Each side of a compactor's deck has a mount for the steering handle, 800 a year, held on two rubber cylinders 50 mm across and tapped M12, whose ends stand 35 mm off a skirt that leans 15°. With x along the skirt, y up its slope and z square out from it, the cylinders are at x = ±60, y = 0, skirt windows of 34 by 28 mm at x = ±106, y = 14 may be used to limit the rubber's twist to about 4°, and the handle's pin enters a flanged bush, 18 mm outside, at (0, 3, 23) on a horizontal axis, 17 mm deep, with a 4.5 mm wide groove centred 11.5 mm in by which it must be kept from drawing out. The handle's end, a flat 38 by 4 mm, must stop at 44.5° either side of upright and bring 99 N m there, in rain and grit.

Bearing, stops, pads and twist limits all meet in one small piece, so I cast it in sand, in aluminium A356, with 2° of draft. A 9 mm face plate lies outside the handle, and its two ends turn in toward the skirt, which leaves a channel for the flat to swing in.

From each end a 20 by 14 tongue goes through its window with 7 mm of play. At 106 mm from the middle that is 4° of twist; after that metal and not rubber carries the push.

Two ribs at 45° stop the handle. They meet its edge about 61 mm from the pin, so 99 N m makes 1.6 kN, and they run back into the casting's ends for support.

A 44 mm boss, faced square to the pin, is bored 18 mm wide and deep for the bush. An M6 hole from below takes a set screw that runs in the pin's groove. The pads have 13.5 mm holes for the M12 screws.

CAD program (CadQuery, mm):

```python
"""Handle mount."""

from math import cos, radians, sin, tan
import cadquery as cq


def polar(start, length, angle):
    return start[0] + length * cos(radians(angle)), start[1] + length * sin(radians(angle))


DECK_W = 410
DECK_Z = 207
DECK_T = 5
FLARE = 15
MOUNT_DROP = 61
HANDLE_ISOLATOR_X = 60
SNUBBERS = [(-106, 14), (106, 14)]
SNUBBER = (20, 14)
CLEAR_12 = 13.5
SKIRT = cq.Plane((0, -DECK_W / 2, DECK_Z), (1, 0, 0), (0, -cos(radians(FLARE)), sin(radians(FLARE))))
MOUNT_SEAT = cq.Plane(SKIRT.toWorldCoords((0, -MOUNT_DROP, 0)), (1, 0, 0), SKIRT.zDir)
HANDLE_ISOLATOR = (50, 35)
HANDLE_FOOT_Y = 238
PIVOT_Z = 157
PIVOT_DEPTH = 18
BOSS_D = 44
BOSS_Y = HANDLE_FOOT_Y + 4
BUSH_D = 18
KEEPER_L = 12
KEEPER_DEPTH = 11.5
PIN_GROOVE_D = 12
MOUNT_TOP, MOUNT_BOTTOM, MOUNT_CORNER = (152, 38), (98, -40), 14
MOUNT_FACE, MOUNT_EDGE, MOUNT_GAP, MOUNT_CHANNEL = 45, 7, 12, 90
MOUNT_T, MOUNT_DRAFT, BOSS_H, BOSS_RISE = 8, 2, 22, 1
STOP_AT, STOP_ANGLE, STOP_H, STOP_TIP = (51.3, 29), 45, 22, 2.5  # the ribs that the edge of the handle's flat lies along
PIVOT = cq.Plane(
    MOUNT_SEAT.toLocalCoords(cq.Vector(0, -BOSS_Y, PIVOT_Z)),
    (1, 0, 0),
    (0, sin(radians(FLARE)), -cos(radians(FLARE))),
)
KEEPER = cq.Plane(
    PIVOT.toWorldCoords((0, PIN_GROOVE_D / 2 + 0.3 + KEEPER_L, -KEEPER_DEPTH)), (1, 0, 0), PIVOT.yDir
)


def mount_outline():
    corners = [MOUNT_BOTTOM, MOUNT_TOP, (-MOUNT_TOP[0], MOUNT_TOP[1]), (-MOUNT_BOTTOM[0], MOUNT_BOTTOM[1])]
    return cq.Sketch().polygon(corners + corners[:1]).vertices().fillet(MOUNT_CORNER)


def mount_channel(depth):
    """The room for handle and isolators between the mount's ends, which leaves a stop at each end of the swing."""
    top = polar(STOP_AT, STOP_H, 90 - STOP_ANGLE)
    foot = MOUNT_CHANNEL + 1
    head = foot - depth * tan(radians(MOUNT_DRAFT))
    channel = (
        cq.Workplane("XZ")
        .polyline([(-foot, 0), (foot, 0), (head, depth), (-head, depth)])
        .close()
        .extrude(MOUNT_FACE, both=True)
        .edges("|Y and >Z")
        .fillet(3)
    )
    points = [
        STOP_AT,
        (STOP_AT[0], STOP_AT[1] - STOP_TIP),
        (HANDLE_ISOLATOR_X, STOP_AT[1]),
        (MOUNT_TOP[0], STOP_AT[1]),
        (MOUNT_TOP[0], top[1]),
        top,
    ]
    root = cq.Wire.makePolygon([cq.Vector(x, y, depth + 1) for x, y in points], close=True)
    end = root.offset2D(-STOP_H * tan(radians(MOUNT_DRAFT)), "intersection")[0].moved(cq.Location((0, 0, -STOP_H)))
    stop = cq.Workplane(obj=cq.Solid.makeLoft([root, end], True))
    return channel.cut(stop).cut(stop.mirror("YZ"))


def mount_casting():
    """z = 0 is the skirt's face; the ends turn in toward it."""
    back = MOUNT_FACE - MOUNT_T
    plane = cq.Workplane("XY", origin=(0, 0, back))
    outline = mount_outline()
    mount = (
        plane.placeSketch(outline)
        .extrude(MOUNT_T, taper=MOUNT_DRAFT)
        .faces(">Z")
        .edges()
        .fillet(MOUNT_EDGE)
    )
    ends = (
        cq.Workplane("XY", origin=(0, 0, back))
        .placeSketch(outline)
        .extrude(MOUNT_GAP - back, taper=MOUNT_DRAFT)
    )
    mount = mount.union(ends).cut(mount_channel(back - 1))

    snubbers = (
        cq.Workplane("XY", origin=(0, 0, MOUNT_GAP))
        .placeSketch(cq.Sketch().push(SNUBBERS).rect(*SNUBBER).reset().vertices().fillet(3))
        .extrude(-MOUNT_GAP - DECK_T - 3, taper=MOUNT_DRAFT)
    )

    def at_snubber_root(edge):
        c = edge.Center()
        return (
            abs(c.z - MOUNT_GAP) < 0.01
            and abs(abs(c.x) - SNUBBERS[1][0]) < SNUBBER[0] / 2 + 1
            and abs(c.y - SNUBBERS[1][1]) < SNUBBER[1] / 2 + 1
        )

    mount = mount.union(snubbers).edges().filter(at_snubber_root).fillet(2)

    pads = (
        cq.Workplane("XY", origin=(0, 0, back))
        .pushPoints([(-HANDLE_ISOLATOR_X, 0), (HANDLE_ISOLATOR_X, 0)])
        .circle(HANDLE_ISOLATOR[0] / 2 + 1.5)
        .extrude(HANDLE_ISOLATOR[1] - back, taper=45)
    )
    boss = (
        cq.Workplane("XY", origin=(0, BOSS_RISE, back))
        .circle(BOSS_D / 2)
        .extrude(-BOSS_H, taper=FLARE)  # its underside is square to the set screw
    )

    def at_boss_root(edge):
        c = edge.Center()
        return abs(c.x) < 1 and abs(c.y - BOSS_RISE) < 1 and abs(c.z - (back - 1)) < 0.01

    return mount.union(pads).union(boss).edges().filter(at_boss_root).fillet(3)


mount = (
    mount_casting()
    .cut(cq.Workplane(PIVOT).circle(BOSS_D / 2).extrude(BOSS_H))
    .cut(cq.Workplane(PIVOT).circle(BUSH_D / 2).extrude(-PIVOT_DEPTH))
    .cut(cq.Workplane(KEEPER).circle(6 / 2).extrude(KEEPER_L, both=True))
    .faces(">Z")
    .workplane(origin=(0, 0, 0))
    .pushPoints([(-HANDLE_ISOLATOR_X, 0), (HANDLE_ISOLATOR_X, 0)])
    .hole(CLEAR_12)
)

result = mount
```
